Above each axle of a four-wheeled delivery robot, a cross member takes the thrust of two suspension dampers and holds down the cargo cabinet. Datum: the axle's vertical plane, the robot's centre line and the ground.

- Ends: weld to steel side rails whose inner faces lie 173 mm from the centre line, tops at 330 mm.
- Cabinet: rests at 330 mm; M8 screws from above at 150 mm each side, on the axle plane.
- Dampers: upper eyes 288 mm high, 90 mm each side. Each hangs between two 4 mm steel lugs, outer faces 12.5 mm fore and aft of the axle plane, welded to this part.
- A 3 mm steel web on the centre line is welded on from below.
- Load: 4.3 kN upward at each damper, both together, with some reserve for the end buffers.
- Room: 45 mm fore and aft.
- Wet, salted roads; 80 needed yearly.

With both wheels at full bump the beam bends upward between the rails: 4.3 kN x 83 mm = 357 N m, the same all the way between the dampers. I ignore any help from the web.

A 40 x 25 x 2 tube in S235 sees about 190 MPa, against a yield of 235, which leaves the buffers about a fifth. A 1.5 mm wall would reach about 243 and yield. The depth of 25 mm leaves 17 mm between beam and damper eye for the lugs.

The width gives a flat underside of 34 mm, so 4.5 mm remain outside each lug for its weld. The M8 rivet nuts need 11 mm holes, in the top wall only. They lie at 150 mm, outside the dampers, where the bending has dropped to about a quarter.

The tube is sawn to 346 mm, drilled in a jig and coated after welding.

The model, in CadQuery:

```python
"""Damper beam. Origin in the middle of the tube, 317.5 mm above the ground; x runs across the robot, z up."""

import cadquery as cq

DECK_HALF = 198
RAIL_W = 25
TUBE_R = 3
CROSS_W = 40
CROSS_H = 25
CROSS_WALL = 2
INSIDE_RAILS = DECK_HALF - RAIL_W
MOUNT_X = 150

RIVET_NUTS = {5: (7, 11), 6: (9, 14), 8: (11, 16)}  # hole and length, with a small head that sinks flush

bore = (
    cq.Workplane("YZ")
    .rect(CROSS_W - 2 * CROSS_WALL, CROSS_H - 2 * CROSS_WALL)
    .extrude(INSIDE_RAILS, both=True)
    .edges("|X")
    .fillet(TUBE_R - CROSS_WALL)
)

rivet_holes = (
    cq.Workplane("XY")
    .pushPoints([(-MOUNT_X, 0), (MOUNT_X, 0)])
    .circle(RIVET_NUTS[8][0] / 2)
    .extrude(CROSS_H)
)

result = (
    cq.Workplane("YZ")
    .rect(CROSS_W, CROSS_H)
    .extrude(INSIDE_RAILS, both=True)
    .edges("|X")
    .fillet(TUBE_R)
    .cut(bore)
    .cut(rivet_holes)
)
```
